The tail of a quadcopter needs a level deck that ties its two rear arm roots to the frame and carries two modules; 200 a year. Positions are (across, rearward) in mm from the middle of the rear cross beam. The beam has M3 threads at (±24, 0) and (±48, 0) and 3 mm dowels at (±36, 0). Each root, level with the beam, has 5.94 mm pegs, 1.9 mm high, at (±60.3, 23.7) and (±58.4, 36.0), and M4 threads at (±65.3, 15.1) and (±55.9, 45.4). It pushes or pulls with 1.1 kN along its arm, 30 degrees rearward of the cross axis. Its hinge lug rises outside the line from (±76.7, 7.3) to (±61.8, 55.2). Side plates pass upward from ±57 outward and end at 5 rearward. A 32 g receiver and a 70 g radio have M3 threads at (±16, 17) and (±16, 49).

Nearly all the load lies in the plane of the deck, so a flat plate does the job: 2 mm phenolic laminate, routed in one outline with all its holes.

The pegs carry the arm's pull. Two share 1.1 kN, and each bears on about 1.5 mm of its height: 560 N / (5.94 x 1.5 mm²) = 63 MPa.

Beam and roots together offer six locating pins, which would fight each other in round holes. Only the dowel at -36 gets one, 3.1 mm. The other dowel and all four pegs stand in slots with 1 mm of run. Each peg slot lies along the line through its pair of pegs, 69 degrees from the arm, so its flanks still take most of the pull.

Screw holes are 3.4 and 4.5 mm, with room for that location. The front corners are cut back to ±56 mm, 1 mm clear of the side plates and 0.6 mm at the rounded inner corners, and the flanks slope inside the hinge lugs. Two 14 x 22 mm windows lie beside the modules.

CAD program (build123d, mm):

```python
"""Rear deck. The middle of the rear cross beam is at (0, 123) here; y runs rearward, and z = 0 is the underside."""

import math
from build123d import *

FRONT_X, REAR_X, MOTOR_Y = 333, 339, 314
FRONT_Z, REAR_Z = 222, 143              # tube axes
ARM_ANGLE, ARM_L = 30, 295              # from the cross axis; root face to rotor axis
CLEAR = {1.6: 1.8, 2: 2.4, 2.5: 2.9, 3: 3.4, 4: 4.5}
DOWEL_FIT = 3.1
SLOT_RUN = 1                            # between the centres of a locating slot
ROOT_BOLTS = [(-30, 15.5), (-23, -15.5)]
ROOT_PEGS = [(-30, 5.5), (-25.5, -6)]
PEG_D = 6
TUBE_Z = 14
PLATE_T = 2
BEAM_Y = 123
BEAM_BOLT_X = (-48, -24, 24, 48)
BEAM_DOWEL_X = (-36, 36)
RADIO_AT = (0, 172)
RTK_AT = (0, 140)
UNIT_BOLT = 16


def both_sides(half):
    """A closed outline from its right half."""
    return [*half, *((-x, y) for x, y in reversed(half) if x)]


SIDES = [(1, -1), (-1, -1), (-1, 1), (1, 1)]


def arm_planes(sx, sy):
    """The root's and the pod's frames. The hinge faces the middle of the body; front pods hang upside down."""
    out = Vector(sx * math.cos(math.radians(ARM_ANGLE)), sy * math.sin(math.radians(ARM_ANGLE)), 0)
    motor = Vector(sx * (FRONT_X if sy < 0 else REAR_X), sy * MOTOR_Y, FRONT_Z if sy < 0 else REAR_Z)
    return (Plane(motor - out * ARM_L, x_dir=out, z_dir=(0, 0, -sx * sy)),
            Plane(motor - Vector(0, 0, sy * TUBE_Z), x_dir=out, z_dir=(0, 0, sy)))


ROOTS, PODS = zip(*(arm_planes(*side) for side in SIDES))


def in_plan(arm, points):
    return [tuple(ROOTS[arm].from_local_coords(p))[:2] for p in points]


REAR_BOLTS = in_plan(2, ROOT_BOLTS) + in_plan(3, ROOT_BOLTS)
REAR_PEGS = in_plan(2, ROOT_PEGS) + in_plan(3, ROOT_PEGS)
FRONT_DOWELS, REAR_DOWELS = ([(x, s * BEAM_Y) for x in BEAM_DOWEL_X] for s in (-1, 1))
UNIT_BOLTS = [(x + s * UNIT_BOLT, y) for x, y in (RADIO_AT, RTK_AT) for s in (1, -1)]
FRONT_BEAM_BOLTS, REAR_BEAM_BOLTS = ([(x, s * BEAM_Y) for x in BEAM_BOLT_X] for s in (-1, 1))
DECK_PLAN = both_sides([(0, 118), (56, 118), (56, 129), (71, 129), (72, 136), (64, 169), (61, 177.5), (55, 178), (30, 194), (0, 194)])


def holes(d, places):
    return [(*p, d) for p in places]


def slots(d, places, angle=0):
    return [(*p, d, angle) for p in places]


def peg_slots(pegs):
    """Each lies along the line through its root's two pegs, so that its flanks still take the arm's moment."""
    return [slot for a, b in zip(pegs[::2], pegs[1::2]) for slot in slots(PEG_D, (a, b), math.degrees(math.atan2(b[1] - a[1], b[0] - a[0])))]


DECK_HOLES = holes(CLEAR[4], REAR_BOLTS) + holes(CLEAR[3], REAR_BEAM_BOLTS + UNIT_BOLTS) + holes(DOWEL_FIT, REAR_DOWELS[:1])
DECK_SLOTS = peg_slots(REAR_PEGS) + slots(DOWEL_FIT, REAR_DOWELS[1:])
plan = DECK_PLAN
drilled = DECK_HOLES
slotted = DECK_SLOTS
windows = [(s * 38, 150, 14, 22, 5) for s in (1, -1)]

with BuildPart() as part:
    with BuildSketch() as sketch:
        Polygon(*plan, align=None)
        fillet([v for v in sketch.vertices() if abs(v.X) > 0.1], 2)
        for x, y, w, h, r in windows:
            with Locations((x, y)):
                Circle(r, mode=Mode.SUBTRACT) if w == h == 2 * r else RectangleRounded(w, h, r, mode=Mode.SUBTRACT)
        for x, y, d in drilled:
            with Locations((x, y)):
                Circle(d / 2, mode=Mode.SUBTRACT)
        for x, y, d, angle in slotted:
            with Locations((x, y)):
                SlotCenterToCenter(SLOT_RUN, d, rotation=angle, mode=Mode.SUBTRACT)
    extrude(amount=PLATE_T, dir=(0, 0, 1))

result = part.part
```
